- Job: holds a 2.5-inch drive in a server tray built for 3.5-inch drives.
- Datum (mm): x forward from the drive's connector end, y right from the tray's middle, z up from its underside.
- Drive: 69.85 × 100.45 × 7 to 15, 220 g, base up at z = 26.1, left side within 0.6 of y = -50.8. M3 side holes at x = 14 and 90.6, z = 23.1. Two 31 mm standoffs with M3 ends extend it to the right.
- Room: 102.2 between metal faces, x from 2 to 145, z from 0 to 26.5.
- M3 x 6 screws come in through the tray's sides at z = 19.75: left at x = 130.1, right at 28.5 and 130.1. They reach y = ±47.8.
- The left side has a notch for location, open to the rear: x 2.5 to 5, 4.2 high about z = 18.7, its floor at y = -52.85.
- Shock 20 g, or 43 N. Tray at most 160 g in all. Indoor air.
- 100,000 a year.

The drive must hang by its sides, so the pan is a channel 102 mm wide with walls 17.4 high. It is stamped from 0.6 mm galvanised DX51D in a progressive die. That weighs about 85 g, which leaves room for the rest of the tray.

Both walls have the drive's hole pattern. Countersinks of 120 degrees are only 0.43 mm deep, so they fit the sheet. Plain sheet would hold little more than one turn of M3, so each frame screw gets a collar raised 0.8 mm inward: 1.4 mm of thread, nearly three turns.

The left wall has a single screw far forward. A 4 mm lug bent out at its rear enters the 4.2 notch and stops the wall from turning.

A sunk rib, a sunk step and a front flange stiffen the floor. The step ends short of the rear edge, as an emboss needs flat metal round it. Two 8 mm gaps in the flange are where the strip carries the pan. The twelve holes in two rows are spare.

The model, in CadQuery:

```python
"""Pan."""

import math

import cadquery as cq

HEIGHT = 26.7
PLAY = 0.2
BASE_Z = 26.1
ROOM_W = 101.6 + 0.6
SIDE_HOLES, HOLE_Z = (28.5, 70.1, 130.1), BASE_Z - 6.35
THREAD_D = 3
COLLAR_H = 0.8
SCREWS = [(SIDE_HOLES[2], -1), (SIDE_HOLES[0], 1), (SIDE_HOLES[2], 1)]  # place and side
PAN_T, PAN_R, PAN_W = 0.6, 0.6, ROOM_W - PLAY
PAN_X, PAN_Z, PAN_TOP, PAN_CORNER = (2.4, 137.8), 8.6, 26, 3
SMALL_ACROSS, SMALL_ALONG = 61.72, 76.6
SEAT_HOLES = [(x, BASE_Z - 3) for x in (14, 14 + SMALL_ALONG)]  # in both walls
SEAT_HOLE_D, SEAT_SINK_D, SEAT_CONE = 3.3, 4.8, 120  # for thin countersunk drive screws
ROW_Y, FLOOR_HOLE_D, FLOOR_HOLES_X = 27.2, 3.6, (6.2, 20.6, 34.6, 68.2, 82.8, 97.2)  # spare holes
SMALL_Y = ROW_Y - SMALL_ACROSS / 2
FLOOR_HOLES = [(x, y) for x in FLOOR_HOLES_X for y in (ROW_Y, ROW_Y - SMALL_ACROSS)]
RIB = (27.3, 9, 52, 4, 0.8)  # an emboss: middle, length, width, corner, depth
STEP = (9.5, 10, 44, 2, 1)  # it stops short of the rear edge, as an emboss needs flat metal all round
STEP_HOLE = (7.4, 3.8)
FLANGE_RUN, FLANGE_W = 5, 96.6
NOTCH_Y, NOTCH_W = 39, 8  # gaps in the flange, where the strip carries the pan
WALL_HOLE, WALL_HOLE_D = (8.5, 16.7), 4
LUG_X = 4.7
LUG_Z = 18.7
LUG_W = 4
LUG_RELIEF = 0.8
LUG_RUN = 1


def strip(plane, run, width):
    """A strip that leaves the origin along x, bends towards y and runs on straight."""
    outer, s = PAN_R + PAN_T, math.sqrt(0.5)
    return (
        cq.Workplane(plane)
        .moveTo(0, 0)
        .threePointArc((outer * s, outer * (1 - s)), (outer, outer))
        .lineTo(outer, outer + run)
        .lineTo(PAN_R, outer + run)
        .lineTo(PAN_R, outer)
        .threePointArc((PAN_R * s, outer - PAN_R * s), (0, PAN_T))
        .close()
        .extrude(width / 2, both=True)
    )


# the channel: floor and two walls
pan_l, pan_h = PAN_X[1] - PAN_X[0], PAN_TOP - PAN_Z
inside = (
    cq.Workplane("XY", origin=(PAN_X[0], 0, PAN_Z + PAN_T))
    .box(pan_l, PAN_W - 2 * PAN_T, pan_h - PAN_T, centered=(False, True, False))
    .edges("|X and <Z")
    .fillet(PAN_R)
)
pan = (
    cq.Workplane("XY", origin=(PAN_X[0], 0, PAN_Z))
    .box(pan_l, PAN_W, pan_h, centered=(False, True, False))
    .edges("|X and <Z")
    .fillet(PAN_R + PAN_T)
    .edges("<X and >Z")
    .chamfer(PAN_CORNER)
    .cut(inside)
)

# embosses, pressed down with 45 degree sides
for x, length, width, corner, depth in (RIB, STEP):
    emboss = (
        cq.Workplane("XY", origin=(x, SMALL_Y, PAN_Z - depth))
        .box(length + 2 * depth, width + 2 * depth, depth + PAN_T, centered=(True, True, False))
        .edges("|Z")
        .fillet(corner + depth)
        .faces("<Z")
        .edges()
        .chamfer(depth)
    )
    pan = pan.union(emboss).cut(emboss.translate((0, 0, PAN_T)))

# flange
pan = pan.union(strip(cq.Plane((PAN_X[1], 0, PAN_Z), (1, 0, 0), (0, -1, 0)), FLANGE_RUN, FLANGE_W))

# floor holes and flange notches
pan = pan.cut(
    cq.Workplane("XY").pushPoints([*FLOOR_HOLES, STEP_HOLE]).circle(FLOOR_HOLE_D / 2).extrude(HEIGHT)
)
pan = pan.cut(
    cq.Workplane("XY")
    .pushPoints([(PAN_X[1] + NOTCH_W / 2, y) for y in (NOTCH_Y, -NOTCH_Y)])
    .rect(NOTCH_W, NOTCH_W)
    .extrude(HEIGHT)
)

# wall holes
pan = pan.cut(
    cq.Workplane("XZ").pushPoints([WALL_HOLE]).circle(WALL_HOLE_D / 2).extrude(PAN_W, both=True)
)

# lug, bent out of one wall
pan = pan.cut(
    cq.Workplane("XZ")
    .center(LUG_X / 2, LUG_Z)
    .rect(LUG_X, LUG_W + 2 * LUG_RELIEF)
    .extrude(PAN_W)
)
pan = pan.union(
    strip(cq.Plane((LUG_X, PAN_T - PAN_W / 2, LUG_Z), (-1, 0, 0), (0, 0, 1)), LUG_RUN, LUG_W)
)

# threaded collars
for x, s in SCREWS:
    depth = s * (PAN_T + COLLAR_H)
    outside = (x, s * PAN_W / 2, HOLE_Z)
    collar = cq.Workplane("XZ", origin=outside).circle((THREAD_D + PAN_T) / 2).extrude(depth)
    thread = cq.Workplane("XZ", origin=outside).circle(THREAD_D / 2).extrude(depth)
    pan = pan.union(collar).cut(thread)

# countersunk seat holes
for x, z in SEAT_HOLES:
    for s in (-1, 1):
        seat = cq.Workplane(cq.Plane((x, s * PAN_W / 2, z), (1, 0, 0), (0, s, 0)))
        pan = (
            pan.copyWorkplane(seat)
            .pushPoints([(0, 0)])
            .cskHole(SEAT_HOLE_D, SEAT_SINK_D, SEAT_CONE, depth=PAN_T)
        )

result = pan
```
